The tail of an animatronic elephant comes out through a round hole in the soft body skin. Rain must not get in there, and the tail must stay free to move. Design the seal; 24 are needed a year.

- Hole: 56 mm in diameter in sponge, concentric with the tail's core when the tail hangs at rest.
- Core: a steel tube 20 mm in diameter, passing straight through. It rises 20° toward the outside, and the hole with it.
- Motion: the core shifts up to 9 mm to either side and twists ±20°, about 25° a second, for hours a day.
- The tail's motor is small, so the seal must hardly resist.
- It is slid along the core, then glued to both core and skin.
- Up to 40 mm of depth is free along the core. The tail's own padding hides it from view.
- Outdoors, in sun and frost.

The ring between core and hole is 18 mm wide, and a 9 mm shift opens it to 27 mm on one side. A flat disc of cloth would have to stretch by half. I give it one deep fold instead: about 35 mm of cloth lies across the gap, of which the widest shift takes up 29, so it unrolls and hardly pulls.

The material is elastic cloth, 1.5 mm thick, sealed with silicone when it is glued in. That keeps water out and lets the fold give with the twist. Moulded rubber would do the same, but needs a closed mould for 24 pieces a year.

The cloth is stretched over a ring-shaped pad that forms the fold. The part is 32 mm deep. It ends in two straight collars, 12 mm long round the 20 mm core and 22 mm against the 56 mm hole, which give the glue a proper width. The fold's bottom is 6 mm wide inside, so the cloth isn't creased sharply where it flexes.

The collars face outward, so the fold opens 20° upward and can't drain through its mouth. With equal collars and no drain, rain that gets behind the padding would stand about 6 mm deep in its lowest part, and in frost the ice would stiffen the fold against the small motor. That is why the collar against the hole is the longer one: on the low side the cloth falls 8° from the fold's bottom to this collar, and a drain leaves through it. There the cloth is glued to still sponge, so the drain doesn't tug at the fold, and a last drop may freeze without harm.

The drain is a soft silicone tube, 5 mm in bore and 7 mm outside. The gaiter is glued in with its drain hole at the bottom; then the tube is pushed in from outside, glued into the collar and trimmed flush. I ask the skin's designer for a 7 mm bore through the sponge to suit. It slopes down at 43° from the collar, falls at least 10 mm to the outside, below the tail's hole, and must stay open when the skin is coated.

CAD program (FreeCAD, mm):

```python
"""Tail gaiter."""

import FreeCAD as App
import Part
from FreeCAD import Vector

TAIL_GAITER = (56, 32, 12, 6)
HOLE_LAP = 22  # the collar against the hole is longer, so that the fold drains toward it
# The drain tube's outside, where its line starts in the fold, and the way that it falls; x points down when the gaiter is in place
GAITER_DRAIN = (7, (21.5, 0, 12), (2, 0, 1))
CLOTH_T = 1.5
TAIL_TUBE = {"type": "tube", "d": 20, "wall": 2}


def tail_gaiter_pad(grow=0, margin=0):
    """The room in the fold, whose bottom lies toward z = 0."""
    (d, depth, lap, bottom), inner = TAIL_GAITER, TAIL_TUBE["d"] / 2 + 0.05 + CLOTH_T
    outer = d / 2 - CLOTH_T
    middle, half = (inner + outer) / 2, bottom / 2 + 0.8 * grow
    points = [(middle - half, CLOTH_T - grow), (middle + half, CLOTH_T - grow), (outer + grow, depth - HOLE_LAP), (outer + grow, depth + margin),
              (inner - grow, depth + margin), (inner - grow, depth - lap)]
    profile = Part.makePolygon([Vector(x, 0, z) for x, z in points + points[:1]])
    return Part.Face(profile).revolve(Vector(0, 0, 0), Vector(0, 0, 1), 360)


outside = tail_gaiter_pad(CLOTH_T)
drain_d, drain_start, drain_way = GAITER_DRAIN
hollows = [tail_gaiter_pad(margin=10), Part.makeCylinder(drain_d / 2, 12, Vector(*drain_start), Vector(*drain_way))]

result = outside.cut(hollows)
Part.show(result)
```
